- Datum: centre of a fore-and-aft rocking axis, 54 mm above the floor; x left, y rearward, z up.
- Job: carry both front gearmotors of a robot car and rock on that axis.
- Motors: end to end across the car, axis at z -14.5, faces at x ±55.5. Each is 37 in diameter and 51.1 long, with six M3 holes evenly on a 31 circle, two of them level with the motor axis. Boss 12 x 6 and shaft 6 x 21 lie 7 below the motor axis.
- Motor plugs, 4.2 wide and 13.7 high, leave rearward at x ±6.8, z -14.5.
- Flanged bearings, 10 outside, with 11.6 x 0.8 flanges inward, span y ±22.2 to ±26.2. Clamps behind the flanges take M3 screws at x ±10.
- Deck underside at z 13.5: stop the swing there at 7° each way.
- Stay above z -42 and inside the tyres, x ±71.
- Loads: 60 N up on one tyre at x 84; 200 N rearward in a knock, from the bumper's wings on the front edges of the motor flanges, z -32.5 to -22.
- 1,500 a year.

Two motor faces, two bearing seats and two stops must hold together in one rocking piece. One 2.5 mm sheet of 5052-H32, laser-cut and folded, gives all of them.

The ends fold up as motor flanges, 111 apart inside. The two motors leave 8.8 between them: enough to draw back a boss, not a shaft. The left flange therefore has a 6.4 slot, open at the top, and its motor drops in from above.

The long edges fold up into walls. A flat base would let a tyre rise some 1.5 mm under 60 N. Each wall grows an upright with a bearing seat, reamed in line with the other after bending to 9.99 for a light press.

The rear upright's shoulders are 30 apart and meet the deck at 7°. Two windows of 5.5 x 15 pass the plugs. With a 2 mm sheet, first yield at the bend reliefs is estimated near 58 N on a tyre, and the limit from the front near 190 N. That would miss the 60 N and 200 N asked, by some 3% and 5%, so the sheet is 2.5 mm. Strength in bending goes with the square of the thickness, 1.56 times. The wider bends take a little back: each flange's root is 41 long instead of 42, and 31 from the tyre's load instead of 30.5. That leaves 1.5 times, or some 87 N and 285 N. Both still need a test. Flanges and walls keep their inside faces and grow outward. The base's underside lies at z -37.5, 1 lower than with 2 mm, so that the gearboxes clear the wider bends. The finish is black anodising, with the bearing seats plugged: a film 0.01 thick would close them by some 0.01 and spoil the light press.

The model, in CadQuery:

```python
"""Motor cradle. The origin is 36.5 below the rocking axis, 1 above the middle of the base's underside; BELLY_Z, PIVOT_Z and the other levels count from the floor."""

import math
import cadquery as cq

SHEET = 2.5
BELLY_SHEET = 2.0  # the car's belly plate, which carries the deck's posts
CLEAR = {2: 2.4, 2.5: 2.9, 3: 3.4, 4: 4.3}
BELLY_Z = 17.5
BASE_Z = 16.5  # the base's underside, low enough for the gearboxes to clear the bends
LOWER_POST = 48.0
DECK_Z = BELLY_Z + BELLY_SHEET + LOWER_POST


def paired(*points):
    """Each point on the right side, then on the left."""
    return [(side * x, y) for x, y in points for side in (-1, 1)]


TYRE_D = 65.0
AXLE_Z = TYRE_D / 2
FACE_X = 55.5
GEARBOX_D = 37.0
GEARBOX_L = 22.0
CAN_L = 20.7
CAP_L = 2.0
SHAFT_OFFSET = 7.0
SHAFT_D = 6.0
BOSS_D = 12.0
SHAFT_SLOT = SHAFT_D + 0.4
FACE_CIRCLE = 31.0
FACE_HOLES = [(FACE_CIRCLE / 2 * math.cos(math.radians(a)), FACE_CIRCLE / 2 * math.sin(math.radians(a))) for a in range(0, 360, 60)]
FACE_SCREWS = FACE_HOLES[:4]
MOTOR_Z = AXLE_Z + SHAFT_OFFSET
ENCODER_Z = -GEARBOX_L - CAN_L - CAP_L
PIVOT_Z = 54.0
ROCK = 7.0
BEARING_D = 10.0  # flanged ball bearing MF105
BEARING_SEAT = BEARING_D - 0.01
KEEPER_X = 10.0
CRADLE_HALF = 23.0
UPRIGHT_Y = 25.5
UPRIGHT_HEAD = 30.0
WALL_HALF = 49.5  # the cradle is a channel: a wall runs along each long edge
WALL_TOP = 31.0
WALL_RELIEF = FACE_X - SHEET - WALL_HALF
FRONT_UPRIGHT = [(18, WALL_TOP), (11.5, 47), (UPRIGHT_HEAD / 2, 50.5), (UPRIGHT_HEAD / 2, 58.5), (4, 61)]
REAR_UPRIGHT = [(36, WALL_TOP), (UPRIGHT_HEAD / 2, 59.5)]  # takes a knock from the front
PLUG_WINDOW = (5.5, 15.0)
REAR_FLANGE_R = 19.0
PCB = 1.6
WIRE_SOCKETS = {2.5: (4.9, 7.0, 6.1), 2.0: (3.9, 7.6, 4.8), 1.5: (3.0, 6.0, 3.7), 1.25: (3.0, 5.5, 3.5)}  # JST XH, PH, ZH and PicoBlade by pitch: width beyond the pins, depth, height
CRADLE_FOLDS = [((side * (FACE_X - SHEET), 0), (side, 0), 2 * CRADLE_HALF) for side in (-1, 1)]
CRADLE_FOLDS += [((0, side * (UPRIGHT_Y - 2 * SHEET)), (0, side), 2 * WALL_HALF) for side in (-1, 1)]
FLANGE_ROOT = BASE_Z + 2 * SHEET


def both_sides(half):
    """The corners of a symmetric outline, from those of its +x half."""
    return [*half, *[(-x, y) for x, y in reversed(half)]]


def round_off(wall, radius, *points):
    """Rounds the corners at these points and at their mirror images."""

    def at_corner(edge):
        c = edge.Center()
        return any(math.hypot(abs(c.x) - x, c.z - 2 * SHEET - y) < 0.01 for x, y in points)

    return wall.edges("|Y").filter(at_corner).fillet(radius)


def shifted(points, x, y):
    return [(u + x, v + y) for u, v in points]


def fold(start, way, length, thickness=SHEET):
    """A bend whose inside radius is one thickness, and the plane on which its flange is sketched."""
    out = cq.Vector(way[0], way[1], 0)
    along = out.cross(cq.Vector(0, 0, 1))
    root = cq.Vector(start[0], start[1], 0)
    inner, outer = thickness, 2 * thickness
    c = math.sqrt(0.5)
    bend = (
        cq.Workplane(cq.Plane(origin=root, xDir=out, normal=along))
        .moveTo(0, 0)
        .threePointArc((outer * c, outer - outer * c), (outer, outer))
        .lineTo(inner, outer)
        .threePointArc((inner * c, outer - inner * c), (0, thickness))
        .close()
        .extrude(length / 2, both=True)
    )
    origin = root + out * outer + cq.Vector(0, 0, outer)
    return bend, cq.Plane(origin=origin, xDir=along, normal=out * -1)


def motor_holes(flange, slotted):
    """slotted: whether the shaft of an axle's second motor comes in by a slot."""
    flange = (
        flange.pushPoints(shifted(FACE_SCREWS, 0, MOTOR_Z - FLANGE_ROOT))
        .circle((CLEAR[3] - 0.2) / 2)
        .cutBlind(SHEET)
        .pushPoints([(0, AXLE_Z - FLANGE_ROOT)])
        .circle((BOSS_D + 0.3) / 2)
        .cutBlind(SHEET)
    )
    if slotted:
        flange = (
            flange.pushPoints([(0, AXLE_Z - FLANGE_ROOT + GEARBOX_D / 2)])
            .rect(SHAFT_SLOT, GEARBOX_D)
            .cutBlind(SHEET)
        )
    return flange


pivot, half = PIVOT_Z - FLANGE_ROOT, UPRIGHT_HEAD / 2
# The rear upright's shoulders meet the main deck at the ends of the swing
shoulder = PIVOT_Z + (DECK_Z - PIVOT_Z - 1 - (half - 1) * math.sin(math.radians(ROCK))) / math.cos(math.radians(ROCK)) + 1
plugs = paired((FACE_X + ENCODER_Z - PCB - WIRE_SOCKETS[2.0][2] / 2, MOTOR_Z - FLANGE_ROOT))

# The base, with a round relief at each corner between the bends
base_x, base_y = FACE_X - SHEET, UPRIGHT_Y - 2 * SHEET
relief_x, relief_y = WALL_HALF + WALL_RELIEF / 2, base_y - WALL_RELIEF / 2
cradle = (
    cq.Workplane("XY")
    .moveTo(base_x, -base_y)
    .lineTo(base_x, base_y)
    .threePointArc((relief_x, relief_y), (WALL_HALF, base_y))
    .lineTo(-WALL_HALF, base_y)
    .threePointArc((-relief_x, relief_y), (-base_x, base_y))
    .lineTo(-base_x, -base_y)
    .threePointArc((-relief_x, -relief_y), (-WALL_HALF, -base_y))
    .lineTo(WALL_HALF, -base_y)
    .threePointArc((relief_x, -relief_y), (base_x, -base_y))
    .close()
    .extrude(SHEET)
)

flange_h = MOTOR_Z + REAR_FLANGE_R - FLANGE_ROOT
for place, slotted in zip(CRADLE_FOLDS[:2], (False, True)):  # the left flange is slotted from its top
    bend, plane = fold(*place)
    flange = (
        cq.Workplane(plane)
        .moveTo(0, flange_h / 2)
        .rect(2 * CRADLE_HALF, flange_h)
        .extrude(SHEET)
        .edges("|X and >Z")
        .fillet(10)
    )
    cradle = cradle.union(bend).union(motor_holes(flange, slotted))

for place, outline, corner, windows in zip(CRADLE_FOLDS[2:], (FRONT_UPRIGHT, [*REAR_UPRIGHT, (half, shoulder)]), (5, 1), ([], plugs)):
    bend, plane = fold(*place)
    side = shifted([(WALL_HALF, FLANGE_ROOT), (WALL_HALF, WALL_TOP), *outline], 0, -FLANGE_ROOT)
    wall = cq.Workplane(plane).polyline(both_sides(side)).close().extrude(SHEET)
    wall = round_off(wall, 6, side[2])
    wall = round_off(wall, 2, side[1], *side[3:-1])
    wall = round_off(wall, corner, side[-1])
    wall = (
        wall.pushPoints([(0, pivot)])
        .circle(BEARING_SEAT / 2)
        .cutBlind(SHEET)
        .pushPoints(paired((KEEPER_X, pivot)))
        .circle(CLEAR[3] / 2)
        .cutBlind(SHEET)
    )
    for window in windows:
        wall = wall.cut(
            cq.Workplane(plane).moveTo(*window).rect(*PLUG_WINDOW).extrude(SHEET).edges("|Y").fillet(1.2)
        )
    cradle = cradle.union(bend).union(wall)

result = cradle.translate((0, 0, BASE_Z - BELLY_Z))
```
